This is one of two blades on a folding propeller, 560 mm across, that turns counter-clockwise seen from above and helps to lift a crop-spraying drone. At 5,000 rpm the pair must give 77 N for about 2.3 N m. The blade turns on an upright 8 mm bush, 25 mm from the shaft, between two 16 mm nylon washers that are 7 mm apart. The hub's block has a flat face 13.1 mm inboard of the pivot. It must clear the blade in flight and stop it when it is folded 90° either way. Blades meet dust, fertiliser mist and the odd twig. They must match closely for balance, and 400 of this hand are needed a year.

A thin twisted shape that must repeat 400 times a year calls for a mould, and PA6-GF30 adds stiffness and toughness.

Seen from above, the chord grows to 52 mm, 76 mm from the pivot, and ends at 12 mm; along the slant the widest is 56 mm. The angle falls from 22° to 8°, which keeps the pitch near 280 mm over the hard-working part. Edges are 1 mm thick so that they fill.

The blade weighs about 37 g, centred 126 mm from the shaft, so it pulls with 0.037 x 0.126 x 524² = 1.3 kN. The root is 26 mm wide and cored to 4.4 mm around a 16 mm eye of full 7 mm thickness. The section at the hole averages 13 MPa.

The root's 13 mm radius clears the hub by 0.1 mm, and its straight sides meet the block when folded. The gate is at the back of the root, on a flat 0.6 mm deep that keeps its stub off the hub. The melt then rejoins on the tip side of the hole, away from where the bush bears.

The part in build123d (millimetres):

```python
"""Blade CCW."""

import functools
from math import radians, tan
from build123d import *

PRINT_FIT = 0.2  # play of the blade's hole on its bush, in diameter
PROP_D = 560
BLADE_PIVOT = 25
BLADE_ROOT_R = 13
BLADE_T = 7
BLADE_SHANK = 15
BLADE_L = PROP_D / 2 - BLADE_PIVOT
BLADE_WEB, BLADE_EYE_D, BLADE_BLEND = 4.4, 16, 1  # the root is cored out round a thick eye, which takes 1.3 kN at full speed
GATE_FLAT = 0.6  # on the back of the root: it keeps the gate's vestige off the hub
BLADE_BUSH_D = 8
BLADE_ROWS = [(BLADE_SHANK, 2 * BLADE_ROOT_R, 0, BLADE_WEB, BLADE_WEB), (28, 28, 11, 4.4, 2.6), (48, 40, 21, 4.2, 1.2), (76, 52, 22, 4, 1), (115, 51, 17.5, 3.5, 1),
              (160, 43, 14, 3, 1), (205, 33, 11, 2.4, 1), (238, 23, 9, 1.9, 1), (BLADE_L, 12, 8, 1.5, 1)]  # station, chord seen from above, pitch angle, thickness, edge
TRAILING_EDGE, UNDERCAMBER = 1, 0.2  # the underside is hollow by this share of the section's bulge


def blade_section(x, chord, angle, thick, edge):
    """An aerofoil with a land at each edge; the leading edge is at +y."""
    rise, nose = tan(radians(angle)), chord / 2 if angle == 0 else min(chord / 2, BLADE_ROOT_R + chord / 6)
    tail_edge = edge if edge > 2 else TRAILING_EDGE

    def point(share, side, bulge):
        y = nose - share * chord
        land = (edge + (tail_edge - edge) * share) / 2
        return Vector(x, y, y * rise + side * (land + bulge * (thick - edge) * (1 + UNDERCAMBER if side > 0 else -UNDERCAMBER)))

    upper, lower = ([point(share, side, bulge) for share, bulge in ((0, 0), (0.12, 0.65), (0.35, 1), (0.7, 0.65), (1, 0))] for side in (1, -1))
    steps = [0, 0.12, 0.35, 0.7, 1]
    return Wire([Edge.make_spline(upper, parameters=steps), Edge.make_line(upper[-1], lower[-1]),
                 Edge.make_spline(lower[::-1], parameters=[1 - t for t in steps[::-1]]), Edge.make_line(lower[0], upper[0])])


@functools.cache
def make_blade_ccw():
    with BuildPart() as blade:
        with BuildSketch():
            Circle(BLADE_ROOT_R)
            Rectangle(BLADE_SHANK, 2 * BLADE_ROOT_R, align=(Align.MIN, Align.CENTER))
            with Locations((-BLADE_ROOT_R, 0)):
                Rectangle(2 * GATE_FLAT, BLADE_ROOT_R, mode=Mode.SUBTRACT)
        extrude(amount=BLADE_WEB / 2, both=True)
        Cylinder(BLADE_EYE_D / 2, BLADE_T)
        fillet(blade.edges(Select.NEW), BLADE_BLEND)
        Cylinder((BLADE_BUSH_D + PRINT_FIT) / 2, BLADE_T, mode=Mode.SUBTRACT)
        add(Solid.make_loft([blade_section(*row) for row in BLADE_ROWS]))
    return blade.part


result = make_blade_ccw()
```
